- Turns a load port's key motion into the movement of two latch arms in a box door. Two per box, 200,000 a year.
- Datum: its axis at the door's face; depths count inward, angles from the x axis.
- Key: T-shaped, 13.5 x 5, enters upright when latched; the cam may then stand up to 10 degrees out of line. It turns 90 degrees clockwise to open, with 1.7 N m at most, and may stop 8 degrees short.
- Without a port, two fingers turn the cam from the front, through the cover's openings outside radius 20.
- Bearing: a fixed boss, 18 across, from 22 to 12.2 deep.
- Arms: one up, one down, 8.8 deep at the back. Pins of 5 mm, 3.3 long, at radius 29 latched and 19.5 open. A push on the arms must not turn the cam.
- Door stops at radius 12 to 20 take a 3.2 mm rib at 135 degrees latched, 45 open.
- Cover round it: bore 70.6, front wall to 2.5 deep. Notches 0.9 deep and 8 degrees long, centred at 54 and -28 degrees and opposite these, hold both ends of the turn.
- No grease, no metal; 70 °C.

Two spiral slots, half a turn apart, move both arms at once, so their forces balance on the boss. Each slot shifts its pin by 9.5 mm over 80 degrees and runs at constant radius for 5 degrees at either end. There a push on the pin can't turn the cam, nor 3 degrees further at the latched end, where the spiral is still almost flat.

The key socket is 14.2 x 5.4 mm. Its mouth is flared by 1.3 mm a side over 2 mm of depth, so the entering key turns a cam that stands out of line to suit.

The body is a shallow cup of 34 mm radius, injection moulded in PTFE-filled PC, which slides on the arms' pins without grease. The core fills the cup and frees two leaves in its skirt. Each leaf has a tooth that drops 0.8 mm into the cover's notches, so no spring is added.

Two ribs inside meet the door's stops, and a ring round the boss braces them.

CAD program (CadQuery, mm):

```python
"""Cam. Drawn latched. Each spiral slot has a dwell at either end; two leaves, each with a tooth, hold both ends of the turn."""

from math import acos, asin, atan2, cos, degrees, radians, sin, tan
import cadquery as cq

SHEET = 3
DRAFT = 0.6
PLAY = 0.3
KEY_SLOT = (14.2, 5.4)
FLOOR = 22
CAM_R, CAM_Z, PIVOT_R, TURN, DWELL = 34, 9.1, 9, 90, 5
STOP_R, STOP_T = 20, 3.2  # ribs on cam and door that end the turn
PIN_R = 29
PIN_D = 5
STROKE = 9.5
WELL = (11, 11, 17)  # finger well: x, and y at the top and at the foot of its ramp
DETENT, CATCH = 58, 0.8  # the tooth's angle, and how deep it drops into the cover's ring
KEY_FLARE = (1.3, 0.6, 2)  # at the socket's sides and ends, and its depth: an entering key turns the cam into line
COVER_T = 2.5
RING_R = 35.3


def polar(r, angle):
    """The point at this radius and angle."""
    return (r * cos(radians(angle)), r * sin(radians(angle)))


def pair(shape, angle=0):
    """The shape turned to the angle, and again half a turn on."""
    first = shape.rotate((0, 0, 0), (0, 0, 1), angle)
    return first.union(first.rotate((0, 0, 0), (0, 0, 1), 180))


def cone(bottom, top, height, z):
    """A cone that hangs from z."""
    return cq.Workplane(obj=cq.Solid.makeCone(bottom, top, height, cq.Vector(0, 0, z - height)))


def frustum(start, end):
    """A drafted block between two level rectangles, each (x0, x1, y0, y1, z)."""
    (x0, x1, y0, y1, z0), (u0, u1, v0, v1, z1) = sorted([(*sorted(r[:2]), *sorted(r[2:4]), r[4]) for r in (start, end)], key=lambda r: r[4])
    return cq.Workplane("XZ", origin=(x0, y1, z0)).wedge(
        x1 - x0, z1 - z0, y1 - y0, u0 - x0, y1 - v1, u1 - x0, y1 - v0, centered=False
    )


def block(x0, x1, y0, y1, z0, z1, draft=1):
    """A rib, boss or pocket that narrows from z0 to z1."""
    d = abs(z1 - z0) * tan(radians(draft))
    (x0, x1), (y0, y1) = sorted((x0, x1)), sorted((y0, y1))
    return frustum((x0, x1, y0, y1, z0), (x0 + d, x1 - d, y0 + d, y1 - d, z1))


def cam_cup(inset):
    """The cam's outside, with two ramped finger wells; inset, the room in it."""
    x, y0, y1 = WELL
    top, foot = -CAM_Z - 1.5 * inset, -FLOOR + 5
    cup = cone(CAM_R - inset + 0.15, CAM_R - inset, top + FLOOR - PLAY, top)
    well = frustum((x - inset, 40, y0 - 1.5 * inset, 40, -CAM_Z), (x - inset + 0.2, 40, y1 - 0.75 * inset, 40, foot - inset))
    return cup.cut(pair(well))


def bump(grow, longer=0):
    """The detent's tooth, or its notch: a 45 degree flank holds the cam latched; a 25 degree flank leads when the leaf's free end does."""
    tip, half = RING_R + CATCH + grow, 0.2 + grow + longer / 2
    return [(tip - 3, -half - 3), (tip, -half), (tip, half), (tip - 2.6, half + 2.6 / tan(radians(25)))]


x, _, y1 = WELL
part = cam_cup(0).cut(cam_cup(2))
tooth = cq.Workplane("XY", origin=(0, 0, PLAY - FLOOR)).polyline(bump(0)).close().extrude(SHEET)
part = part.union(pair(tooth, DETENT))

# frees the leaves
free_r, free_x, free_y = CAM_R - 1.8, x + 0.5, y1 + 0.3
a0, a1 = degrees(asin(free_y / free_r)), degrees(acos((free_x + 2) / free_r))
free = (
    cq.Workplane("XY", origin=(0, 0, -FLOOR))
    .moveTo(free_x, free_y)
    .lineTo(*polar(free_r, a0))
    .threePointArc(polar(free_r, (a0 + a1) / 2), polar(free_r, a1))
    .lineTo(free_x + 2, free_y + 30)
    .lineTo(free_x, free_y + 30)
    .close()
    .extrude(6, taper=1)
)
part = part.cut(pair(free))

# spiral slots: a dwell, then an arc tangent to it that ends where the drawn dwell starts
half = (PIN_D + 0.4) / 2
dwell, drawn, drawn_r = 90 + DWELL, 90 + TURN - DWELL, PIN_R - STROKE
(px, py), (qx, qy) = polar(PIN_R, dwell), polar(drawn_r, drawn)
chord = degrees(atan2(qy - py, qx - px))
nx, ny = polar(half, 2 * chord - dwell - 180)  # across the slot at the arc's end
spiral = (
    cq.Workplane("XY", origin=(0, 0, -CAM_Z))
    .moveTo(*polar(PIN_R + half, 90 - 1))
    .threePointArc(polar(PIN_R + half, (90 - 1 + dwell) / 2), polar(PIN_R + half, dwell))
    .tangentArcPoint((qx + nx, qy + ny), relative=False)
    .tangentArcPoint((qx - nx, qy - ny), relative=False)
    .tangentArcPoint(polar(PIN_R - half, dwell), relative=False)
    .tangentArcPoint(polar(PIN_R - half, 90 - 1), relative=False)
    .tangentArcPoint(polar(PIN_R + half, 90 - 1), relative=False)
    .close()
    .extrude(-SHEET)
)
drawn_end = drawn + DWELL + 1
drawn_slot = (
    cq.Workplane("XY", origin=(0, 0, -CAM_Z))
    .moveTo(*polar(drawn_r + half, drawn))
    .threePointArc(polar(drawn_r + half, (drawn + drawn_end) / 2), polar(drawn_r + half, drawn_end))
    .tangentArcPoint(polar(drawn_r - half, drawn_end), relative=False)
    .tangentArcPoint(polar(drawn_r - half, drawn), relative=False)
    .tangentArcPoint(polar(drawn_r + half, drawn), relative=False)
    .close()
    .extrude(-SHEET)
)
part = part.cut(pair(spiral)).cut(pair(drawn_slot))

# stop ribs
rib = block(PIVOT_R + 1, STOP_R, -STOP_T / 2, STOP_T / 2, -CAM_Z - SHEET, PLAY - FLOOR, DRAFT)
part = part.union(pair(rib, 90 + TURN / 2))

# bearing ring, which braces the ribs
deep = FLOOR - PLAY - CAM_Z - SHEET
part = part.union(cone(PIVOT_R + 2.3, PIVOT_R + 2.4, deep, -CAM_Z - SHEET))
part = part.cut(cone(PIVOT_R + 0.3, PIVOT_R + 0.2, deep, -CAM_Z - SHEET))

# key socket
(length, width), (side, end, depth), mouth = KEY_SLOT, KEY_FLARE, -COVER_T - 0.2
boss = (
    cq.Workplane("XY", origin=(0, 0, -CAM_Z))
    .placeSketch(cq.Sketch().rect(width + 5, length + 5).vertices().fillet(3))
    .extrude(CAM_Z - COVER_T - 0.2, taper=1)
)
spread = 2 * (CAM_Z + SHEET) * tan(radians(DRAFT))
socket = (
    cq.Workplane("XY", origin=(0, 0, -CAM_Z - SHEET))
    .rect(width, length)
    .workplane(offset=CAM_Z + SHEET)
    .rect(width + spread, length + spread)
    .loft()
)
flare = (
    cq.Workplane("XY", origin=(0, 0, mouth - depth))
    .rect(width, length)
    .workplane(offset=depth)
    .rect(width + 2 * side, length + 2 * end)
    .loft()
)
result = part.union(boss).cut(socket).cut(flare)
```
